- One of four links that push the sides of a flexible sealing shield out against a sewer's wall.
- Datum: the lower hinge axis. The upper hinge axis is parallel, 47.4 mm away.
- Both hinges: fixed stainless sleeves of 11.9 mm, with 10.6 mm between the mounting face and the sleeve's head.
- The shield's steel sheet passes 10.5 mm outside the upper axis, and 9.6 mm when it is pressed open.
- While the shield is down, a fixed side cover lies 9.5 mm inside the lower axis.
- Motion: swings about 40 degrees each time the shield is pressed on, slowly.
- Load: the sides take 4.7 kN of the lift between four links. At 49 degrees from the thrust that is 4.7 / 4 / cos 49° = 1.8 kN of compression.
- Water, grit and mortar; nobody greases it.
- 80 a year.

A plain link with round ends is enough, and the material does the bearing's work. Phosphor bronze runs on the stainless sleeves without a separate bush, in water and without grease.

The bores are 12 mm, for 0.1 mm of play that lets some grit through without jamming. At 10 mm thick, the link has 0.6 mm of side play between face and head. Pressure in the bore is 1,800 / (12 × 10) = 15 MPa, modest for slow swings.

The width is set by the sheet over the upper hinge and the side cover behind the lower one. With 18 mm each eye reaches 9 mm from its axis and clears the opened sheet by 0.6 mm and the cover by 0.5 mm, which leaves a 3 mm wall round each bore. In compression that wall is hardly loaded.

Outline and both bores are cut from plate in one set-up, so the centre distance is the same on all four.

The part in FreeCAD (millimetres):

```python
"""Strut.

The origin is midway between the hinge axes, at half thickness: x runs along the link, z along the axes.
The lower axis is at x = -23.7.
"""

import FreeCAD as App
import Part
from FreeCAD import Vector

LEAD_IN = 0.5
SHIELD_Z = 17
HINGE_ANGLE = 79
HINGE_R = 78
HINGE_D = 12
STRUT_PIVOT = (69.5, -15)
STRUT_W = 18
STRUT_T = 10
BOTH = (-1, 1)


def on_shield(x, angle, radius):
    return Vector(x, 0, SHIELD_Z) + App.Rotation(Vector(1, 0, 0), -angle).multVec(Vector(0, 0, radius))


def slot(length, width, z):
    x, r = length / 2, width / 2
    return Part.Face(Part.Wire([
        Part.LineSegment(Vector(-x, -r, z), Vector(x, -r, z)).toShape(),
        Part.Arc(Vector(x, -r, z), Vector(x + r, 0, z), Vector(x, r, z)).toShape(),
        Part.LineSegment(Vector(x, r, z), Vector(-x, r, z)).toShape(),
        Part.Arc(Vector(-x, r, z), Vector(-x - r, 0, z), Vector(-x, -r, z)).toShape(),
    ]))


def bore(shape, places, d, depth, lead_in=0):
    for place in places:
        shape = shape.cut(Part.makeCylinder(d / 2, depth, place - Vector(0, 0, depth)))
        if lead_in:
            shape = shape.cut(Part.makeCone(d / 2, d / 2 + lead_in, lead_in, place - Vector(0, 0, lead_in)))
    return shape


STRUT_LINE = on_shield(0, HINGE_ANGLE, HINGE_R) - Vector(0, *STRUT_PIVOT)

strut = slot(STRUT_LINE.Length, STRUT_W, -STRUT_T / 2).extrude(Vector(0, 0, STRUT_T))
strut = bore(strut, [Vector(end * STRUT_LINE.Length / 2, 0, STRUT_T / 2) for end in BOTH], HINGE_D, STRUT_T, LEAD_IN)

result = strut
Part.show(result)
```
